This left half of a launcher's ball guide leads a 74 mm ball down a vertical neck, round a bend and between two 71 mm throwing wheels, 18 mm wide. From the point between the wheels, on the plane where the halves meet, the neck's axis is 75 mm back and its top 125 up; the guide ends 60 ahead in an 86 mm muzzle socket. The wheel's axis is 70 mm out. Its motor bracket bears 48 out, with screw holes 31 ahead and behind, 21.5 up, and 4.2 mm peg holes 11 ahead and behind, 32 up; it passes on 75 N outward and 66 N back. A feed star turns 30 back, 45 up (radius 35.5, ending 19.7 out, then a 6.8 × 6 mm journal). Sensors of 10 × 6 mm look in at 41 out, 66 back, 20 up and at 20 out, 0 back, 56 up. A housing boss carries it 47.5 out, 55 back, 20 down. A 10 mm square pivot nut drops into a pocket of the housing, 53 to 58 out, 17 back, 32 down, and this half must keep it there. All this is with the barrel level; in use the muzzle tilts up by 15 to 50 degrees. Wet; 5,000 a year.

The wheel's place decides the squeeze on the ball, so I want one stiff piece from bracket to joint: glass-filled nylon, moulded with the ball's way open to the core.

The bore is 81 mm, which gives the ball 3.5 mm each side, with 2 mm walls. A 52 × 25 mm window admits the wheel. Left to itself the barrel would bulge under 75 N, so two hoops, 2.2 mm thick, run round it at the bracket's screws and carry the force to the joint. The rear one meets the joint only underneath; above, it ends on the star's cup.

A cup of 37 mm radius clears the star by more than 1 mm, and a plain bore in its floor is the star's bearing.

Five lugs take screws into the other half. Three holes take its pegs: one under the nip is round, the others are slots that point to it, because the two halves do not shrink alike. Three notches in the joint edge form half of each weep hole that drains the bend, and the foot's slot is open outward.

The model, in CadQuery:

```python
"""Left track."""

import math
import cadquery as cq

WALL = 2.2
DRAFT = 1
POD_H = 16.5
NOSE_R = 49.5
CASE_DEEP = 47
LUG_OUT = 3.5
LUG_WEB = 3
PILOT = 2.3  # for 2.9 tapping screws
CLEAR = 3.2
BOSS_D = 6.2
SCREW_L = 9.5
PIVOT = (17, -32)  # y, z
NUT_AF = 10
NUT_SEAT_X = 58.2
RIB = 1.5
BORE_R = 40.5
TRACK_WALL = 2
TRACK_R = BORE_R + TRACK_WALL
TRACK_Y = -60
TRACK_TOP = 125
TRACK_GAP = 0.4
STAR_AT = (30, 45)  # y, z of the feed star, the centre of the bend
BEND_R = STAR_AT[1]
NECK_Y = STAR_AT[0] + BEND_R
SHROUD_R = 37
SHROUD_X = 20
SHROUD_TOP = 70  # above it the hood covers the star
WINDOW = (52, 25)
TRACK_LUGS = (22, 52)  # degrees down the outside of the bend
TRACK_LUG_Y = 25  # one screw over the barrel and two under it hold the halves together round the nip
DOWEL = (3, 3, 0.1)  # diameter, length, play
DOWEL_SLOT = 3.7  # length of the two outer dowels' holes
DOWEL_AT = (-42, 10)  # y over the barrel, degrees down the bend; a third lies under the nip
WEEP_HOLES = (42, 62, 76)  # degrees down the bend, its lowest place from 50 to 15 degrees of elevation
WEEP = (6, 3)
HOOP_T = 2.2  # the two hoops that carry the nip's force from the brackets to those screws
HOOP_TOP = 56
KEEPER = (8, 0.4)  # finger over each pivot nut: high, play
FOOT_AT = (47.5, 55, -20)
FOOT_T = 2.5
FOOT_W = 12
BRACKET_X = 48
BRACKET_Z = (11.5, 37.5)
BRACKET_SCREW = (31, 21.5)  # y, z
BRACKET_PEG = (11, 32, 4)  # y, z, diameter
SENSOR = (10, 6, 8)  # long, wide, nose to lug
SENSOR_SCREW = 10.5
BALL_SENSOR_AT = (-41, 66, 20)
HOME_SENSOR_R = 32  # from the star's axis
STAR_ARMS = 3
STAR_JOURNAL = (7, 6)  # diameter, length
STAR_ANGLE = 80  # at rest, of the arm that holds the next ball, down from the rear; the arm behind it stands past centre in the neck, so that a falling ball bends it onward and cannot wedge
HOME_ANGLE = STAR_ANGLE + 360 / STAR_ARMS  # of the arm that stands before the home sensor
FLOOR_Z = WALL - CASE_DEEP


def polar(radius, degrees):
    return radius * math.cos(math.radians(degrees)), radius * math.sin(math.radians(degrees))


def slope(degrees):
    return math.tan(math.radians(degrees))


def across(x, y, z, way=0):
    """A workplane x out from the seam that faces outward; its own x points that many degrees up from the rear."""
    return cq.Workplane(cq.Plane((-x, y, z), (0, *polar(1, way)), (-1, 0, 0)))


def beyond(point, normal):
    """The room past a plane."""
    return cq.Workplane(cq.Plane(point, normal=normal)).rect(500, 500).extrude(300)


def cone(foot, radius, end_radius, height):
    """Points outward from its foot."""
    return cq.Workplane(obj=cq.Solid.makeCone(radius, end_radius, height, cq.Vector(foot), cq.Vector(-1, 0, 0)))


def post(foot, radius, height):
    return cone(foot, radius, radius - height * slope(DRAFT), height)


def rib(place, length, height, thick=RIB):
    """Along the x of its workplane."""
    return place.rect(length, thick + height * slope(0.6)).extrude(height, taper=0.6)


def on_bend(degrees, radius=BEND_R):
    """y, z of a place in the bend, that many degrees down from the rear."""
    y, z = polar(radius, -degrees)
    return STAR_AT[0] + y, STAR_AT[1] + z


def ball_way(radius, past=0.0):
    path = (
        cq.Workplane("YZ")
        .moveTo(TRACK_Y - past, 0)
        .lineTo(*on_bend(90))
        .threePointArc(on_bend(45), on_bend(0))
        .lineTo(NECK_Y, TRACK_TOP + past)
    )
    start = cq.Plane((0, TRACK_Y - past, 0), (-1, 0, 0), (0, 1, 0))
    return cq.Workplane(start).circle(radius).sweep(path)


def shroud(grow):
    """The room that the star sweeps; grown, the cup round it, which is open at the top."""
    cup = post((0, *STAR_AT), SHROUD_R + grow, SHROUD_X + grow)
    if grow:
        cup = cup.cut(beyond((0, 0, SHROUD_TOP), (-slope(DRAFT), 0, 1)))
    return cup


def track_lugs():
    """y, z and the way from the wall of each screw that closes the track."""
    out = TRACK_R + LUG_OUT
    return [(*on_bend(angle, BEND_R + out), -angle) for angle in TRACK_LUGS] + [(-TRACK_LUG_Y, out, 90), (-TRACK_LUG_Y, -out, -90), (TRACK_LUG_Y, -out, -90)]


def track_dowels():
    """The same for the dowels that line up the halves."""
    out, (y, angle) = TRACK_R + LUG_OUT, DOWEL_AT
    return [(y, out, 90), (0, -out, -90), (*on_bend(angle, BEND_R + out), -angle)]


def dowel_holes():
    """Seen from the left. The one under the nip is round; the other two are slots that point to it, since the halves don't shrink alike."""
    front, middle, rear = ((y, -z) for y, z, _ in track_dowels())
    wide = DOWEL[0] + DOWEL[2]
    holes = across(0, 0, 0).moveTo(*middle).circle(wide / 2)
    for place in (front, rear):
        angle = math.degrees(math.atan2(place[1] - middle[1], place[0] - middle[0]))
        holes = holes.moveTo(*place).slot2D(DOWEL_SLOT, wide, angle)
    return holes.extrude(LUG_WEB)


def sensor_places():
    """Each faces outward from the sensor's nose, with x to its screw."""
    home = on_bend(HOME_ANGLE, HOME_SENSOR_R)  # the end of an arm's bead stands before it when the star is at rest
    return [across(-BALL_SENSOR_AT[0], *BALL_SENSOR_AT[1:]), across(SHROUD_X, *home, 90 - HOME_ANGLE)]


def hoop(way):
    """Round the barrel, before (-1) or behind (1) the wheel. The front one runs from seam to seam and follows the housing's nose; the rear one runs from the seam below up to the star's cup."""
    y, top, waist, nose_room = way * BRACKET_SCREW[0], BRACKET_Z[1], WALL - POD_H + 1.5, NOSE_R - WALL - 0.6
    if way < 0:
        corners = [(0, waist - 1), (BRACKET_X + 1, waist), (BRACKET_X + 1, top - 0.5), (0, HOOP_TOP)]
    else:
        corners = [(0, FLOOR_Z + 0.6), (BRACKET_X / 2, FLOOR_Z + 2), (BRACKET_X + 1, FOOT_AT[2]), (BRACKET_X + 1, top - 1), (0, top)]
    outline = (
        cq.Workplane("XZ", origin=(0, y, 0))
        .polyline([(-x, z) for x, z in corners])
        .close()
        .extrude(HOOP_T, both=True)
    )
    if way < 0:
        outline = outline.union(cq.Workplane("XZ", origin=(0, y, 0)).circle(nose_room).extrude(HOOP_T, both=True))
    return rib(across(0, y, 0, 90), 3 * HOOP_TOP, BRACKET_X, HOOP_T).intersect(outline)


half = ball_way(TRACK_R).cut(beyond((0, 0, 0), (1, 0, 0))).union(shroud(TRACK_WALL))
for y, z, way in track_lugs() + track_dowels():
    tab = (
        across(0, y, z, way)
        .moveTo(-LUG_OUT / 2, 0)
        .slot2D(LUG_OUT + BOSS_D + 0.6, BOSS_D + 0.6)
        .extrude(LUG_WEB, taper=DRAFT)
    )
    half = half.union(tab)
half = half.cut(dowel_holes())

for way in (1, -1):
    half = half.union(cone((16 - BRACKET_X, way * BRACKET_SCREW[0], BRACKET_SCREW[1]), BOSS_D / 2 + 0.2, BOSS_D / 2, 16))
half = half.union(rib(across(BRACKET_X - 25, 0, BRACKET_PEG[1]), 2 * BRACKET_SCREW[0], 25, 2))  # the bracket leans on it
for way in (1, -1):
    peg_y, peg_z, peg_d = way * BRACKET_PEG[0], BRACKET_PEG[1], BRACKET_PEG[2]
    half = (
        half.union(hoop(way))
        .union(cone((25 - BRACKET_X, peg_y, peg_z), peg_d / 2 + 0.2, peg_d / 2 - 0.05, 25))
        .union(cone((-BRACKET_X, peg_y, peg_z), peg_d / 2 - 0.05, peg_d / 2 - 0.2, 2.5))
    )
keeper = across(NUT_SEAT_X - 33, PIVOT[0], PIVOT[1] + NUT_AF / 2 + KEEPER[1] + KEEPER[0] / 2, 90)
half = half.union(rib(keeper, KEEPER[0] + 0.6, 32, HOOP_T))  # keeps the pivot nut in its pocket

x, y, z = FOOT_AT
half = half.union(rib(across(x - 20, y, z + FOOT_T / 2), FOOT_W + 0.5, 24, FOOT_T - 0.25))
for way in (1, -1):
    half = half.union(rib(across(x - 20, y + way * (FOOT_W / 2 - 0.6), z + 4, 90), 8, 19))
half = half.cut(cq.Workplane("XY", origin=(-x - 5, y, z)).box(10, CLEAR, 4 * FOOT_T))
half = half.cut(cq.Workplane("XY", origin=(-x, y, z)).circle(CLEAR / 2).extrude(2 * FOOT_T, both=True))

half = half.union(post((-SHROUD_X, *STAR_AT), STAR_JOURNAL[0] / 2 + 2, STAR_JOURNAL[1]))
for place in sensor_places():
    foot = place.plane.toWorldCoords((SENSOR_SCREW, 0, 0))
    half = half.union(cone(foot, BOSS_D / 2 + 0.2, BOSS_D / 2, SENSOR[2]))

half = half.cut(ball_way(BORE_R, 1)).cut(shroud(0))
window = (
    cq.Workplane(cq.Plane((-TRACK_R - 2.5, 0, 0), (0, 1, 0), (1, 0, 0)))
    .placeSketch(cq.Sketch().rect(*WINDOW).vertices().fillet(2))
    .extrude(8, taper=DRAFT)
)
half = half.cut(window)
for angle in WEEP_HOLES:
    place = across(0, *on_bend(angle, BEND_R + BORE_R + TRACK_WALL / 2), -angle)
    half = half.cut(place.rect(2 * TRACK_WALL, WEEP[0]).extrude(WEEP[1] / 2, both=True))
for y, z, way in track_lugs():
    half = half.cut(across(0, y, z).circle(CLEAR / 2).extrude(SCREW_L, both=True))
for way in (1, -1):
    screw = across(BRACKET_X, way * BRACKET_SCREW[0], BRACKET_SCREW[1])
    half = half.cut(screw.circle(PILOT / 2).extrude(-(SCREW_L - 0.7)))
half = half.cut(across(SHROUD_X, *STAR_AT).circle(STAR_JOURNAL[0] / 2).extrude(STAR_JOURNAL[1]))
for place in sensor_places():
    half = half.cut(place.rect(SENSOR[0] + 0.4, SENSOR[1] + 0.4).extrude(SENSOR[2] - 2, both=True))
    half = half.cut(place.workplane(offset=-4).moveTo(SENSOR_SCREW, 0).circle(PILOT / 2).extrude(SENSOR[2] + 4))

half = half.cut(beyond((0, TRACK_Y, 0), (-slope(DRAFT), -1, 0)))
half = half.cut(beyond((0, NECK_Y, TRACK_TOP - TRACK_GAP), (-slope(DRAFT), 0, 1)))

result = half
```
